Two dummy dials decorate the front of a toy's remote control. They don't turn, but they should look as if they could. Each sits on the ABS shell at a 4.06 mm through hole, 3.4 mm deep, which is the datum. The key panel's edge lies 7.9 mm below the hole's centre. Above it the shell is flat for about 5 mm, then begins to curve away.

A child will pick at the dials, and one that came off would be a small part that can be swallowed. Each must therefore stand the toy standard's pull of 90 N. The remote is an inexpensive indoor toy, and 200,000 dials are needed a year.

Staying on matters most. The dial is ABS like the shell, so the two can be solvent-bonded. A disc 12.5 mm across gives a ring of about 110 mm² round the peg, and 90 N on it is only 0.8 MPa. The disc overhangs the start of the shell's curve by about 1 mm at the top. The bond is missing there, and the peg's sides make up for it.

The peg is 4 mm thick and 3.2 mm long, so it fills the hole without standing out behind. It centres the dial, and its end is bevelled to start easily. Nothing sets the angle, so the dial is turned by eye or in a jig.

A grip slot 9.2 × 3.8 mm, 1.5 mm deep, makes it read as a dial. The slot also thins the disc, and a blind hole hollows the peg. About 1.6 mm is left between them, which limits sink marks.

The part in FreeCAD (millimetres):

```python
"""Knob."""

import math

import FreeCAD as App
import Part
from FreeCAD import Vector

DRAFT = 0.7  # degrees, on the peg's blind hole


def post(start, end, d, draft=DRAFT):
    """A round boss, pin or hole, d across at start; it widens toward end by the draft."""
    length = abs(end - start)
    return Part.makeCone(d / 2, d / 2 + length * math.tan(math.radians(draft)), length, Vector(0, 0, start), Vector(0, 0, end - start))


def turned(profile):
    """A body of revolution from (radius, height) corners."""
    points = [Vector(x, 0, z) for x, z in profile]
    face = Part.Face(Part.makePolygon(points + points[:1]))
    return face.revolve(Vector(0, 0, 0), Vector(0, 0, 1), 360)


def pad(width, height, z):
    """The outline of a slot along x, at height z."""
    radius = height / 2
    x = width / 2 - radius
    return Part.Wire([
        Part.LineSegment(Vector(-x, -radius, z), Vector(x, -radius, z)).toShape(),
        Part.Arc(Vector(x, -radius, z), Vector(x + radius, 0, z), Vector(x, radius, z)).toShape(),
        Part.LineSegment(Vector(x, radius, z), Vector(-x, radius, z)).toShape(),
        Part.Arc(Vector(-x, radius, z), Vector(-x - radius, 0, z), Vector(-x, -radius, z)).toShape(),
    ])


KNOB_D = 12.5
KNOB_H = 2.8
KNOB_SLOT = (9.2, 3.8)
KNOB_PEG = 4

r = KNOB_D / 2
knob = turned([(0, -3.2), (KNOB_PEG / 2 - 0.3, -3.2), (KNOB_PEG / 2, -2.8), (KNOB_PEG / 2, 0), (r, 0), (r - 0.05, KNOB_H - 0.7), (r - 0.7, KNOB_H), (0, KNOB_H)])

# The slot narrows by 12 degrees a side toward its floor
inset = 1.5 * math.tan(math.radians(12))
floor = pad(KNOB_SLOT[0] - 2 * inset, KNOB_SLOT[1] - 2 * inset, KNOB_H - 1.5)
slot = Part.makeLoft([floor, pad(*KNOB_SLOT, KNOB_H)], True, True)
knob = knob.cut(slot)
knob = knob.cut(post(-0.3, -3.2, 1.6))

result = knob.removeSplitter()
Part.show(result)
```
